- Closes the frame of a small racing quadcopter from above and holds its camera cage down. One per craft, 6,000 a year.
- Datum: centre of the craft, nose toward -y; heights from this part's underside.
- It rests on four posts, 3.5 mm across and tapped M2, at (±8.7, -20) and (±5, 22).
- Two upright cage sheets, 1.5 mm thick, at x = ±7.85. Each has a tab 7.2 mm long and 1.2 mm high, centred on y = -30.2, to be located fore and aft.
- Between those sheets a camera tilts. Its 1.8 mm antenna stem, at x = -2.5, sweeps from y = -29.4 to -20.1. With the camera level, a board 13 mm wide rises 0.2 mm past the underside.
- A buzzer, 9.6 mm square, centred on (0, 8.7), rises to 3.3 mm.
- Radio aerials work nearby.
- Load: part of the craft's 88 g when it lands upside down.

Nothing here is heavily loaded, so a 1.2 mm sheet is enough, level with the cage's tabs. I rout it from phenolic laminate, which needs no tool of its own and doesn't screen the aerials.

The tilting antenna decides the shape. The nose becomes a fork, 14 mm wide and open in front. That clears the 13 mm board by 0.5 mm a side and ends at y = -19.5, about 0.5 mm behind the stem at full tilt. The open end also lets the plate slide off toward the tail.

Notches in the fork's inner edges take the cage's tabs with 0.06 mm of play along their length. They locate the sheets yet drop on by hand, and small round reliefs clear the tabs' corners. The buzzer comes up through a window of 10.6 x 14.5 mm. Two slots lie beside the window and four slanting ones ahead of it. M2 clearance holes sit over the posts.

CAD program (CadQuery, mm):

```python
"""Top plate."""

from math import cos, radians, sin
import cadquery as cq

M2_CLEAR = 2.2
NOSE_W = 11.3
TAIL_Y = 25.6
POSTS = [(8.7, -20.0), (-8.7, -20.0), (5.0, 22.0), (-5.0, 22.0)]
ROOF_T = 1.2
ROOF_W, ROOF_NOSE, FORK_W, FORK_Y = 15.0, -37.2, 7.0, -19.5
WINDOW, WINDOW_Y = (10.6, 14.5), 8.0
SIDE_SLOT, SIDE_SLOT_Y = (12.0, 3.0), 9.0
CHEVRONS, CHEVRON_X, CHEVRON_ANGLE, CHEVRON_W = [(-2.2, 10.0), (-8.9, 8.0)], 9.6, 53.0, 1.7  # outer end's y, length
CHEEK_T = 1.5
TOP_TAB_L = 7.2
TOP_TAB_Y = -30.2
RELIEF = 1.1
NOTCH_PLAY = 0.06
SLOT_PLAY = 0.1
HOLDER_W = 14.2
CHEEK_X = (HOLDER_W + CHEEK_T) / 2
STACK = 20.0


def both_sides(half):
    """Corners of one side, followed by their mirror image about x = 0."""
    return half + [(-c[0], *c[1:]) for c in half[::-1] if c[0]]


def outline(corners, thickness):
    """A flat plate from its corners (x, y) or (x, y, radius)."""
    body = cq.Workplane("XY").polyline([c[:2] for c in corners]).close().extrude(thickness)
    for x, y, *radius in corners:
        if radius:
            corner = cq.selectors.NearestToPointSelector((x, y, thickness / 2))
            body = body.edges("|Z").edges(corner).fillet(radius[0])
    return body


seat, reach, inset = CHEEK_X + (CHEEK_T + SLOT_PLAY) / 2, (TOP_TAB_L + NOTCH_PLAY) / 2, 0.3 * RELIEF
side = [(FORK_W - 2.5, FORK_Y, 1.5), (FORK_W, FORK_Y - 2.5, 1.5), (FORK_W, TOP_TAB_Y + reach, 0.2), (seat, TOP_TAB_Y + reach), (seat, TOP_TAB_Y - reach),
        (FORK_W, TOP_TAB_Y - reach, 0.2), (FORK_W, ROOF_NOSE, 1), (NOSE_W, ROOF_NOSE, 2.5), (NOSE_W, -15.5, 4), (ROOF_W, -10, 5), (ROOF_W, 14.5, 5), (NOSE_W, 19, 3), (NOSE_W, TAIL_Y, 3)]

window = (
    cq.Workplane("XY")
    .center(0, WINDOW_Y)
    .rect(*WINDOW)
    .extrude(ROOF_T)
    .edges("|Z")
    .fillet(1.2)
)

plate = (
    outline(both_sides(side), ROOF_T)
    .faces(">Z").workplane(origin=(0, 0, 0))
    .pushPoints(POSTS)
    .circle(M2_CLEAR / 2)
    .cutThruAll()
    .faces(">Z").workplane(origin=(0, TOP_TAB_Y, 0))
    .rarray(2 * (seat - inset), 2 * (reach - inset), 2, 2)
    .circle(RELIEF / 2)
    .cutThruAll()
    .cut(window)
    .faces(">Z").workplane(origin=(0, 0, 0))
    .pushPoints([(STACK / 2, SIDE_SLOT_Y), (-STACK / 2, SIDE_SLOT_Y)])
    .slot2D(*SIDE_SLOT, 90)
    .cutThruAll()
)

for y, length in CHEVRONS:
    back = length / 2 * cos(radians(CHEVRON_ANGLE))
    down = length / 2 * sin(radians(CHEVRON_ANGLE))
    for hand in (1, -1):
        plate = (
            plate.faces(">Z").workplane(origin=(0, 0, 0))
            .pushPoints([(hand * (CHEVRON_X - back), y - down)])
            .slot2D(length + CHEVRON_W, CHEVRON_W, hand * CHEVRON_ANGLE)
            .cutThruAll()
        )

result = plate
```
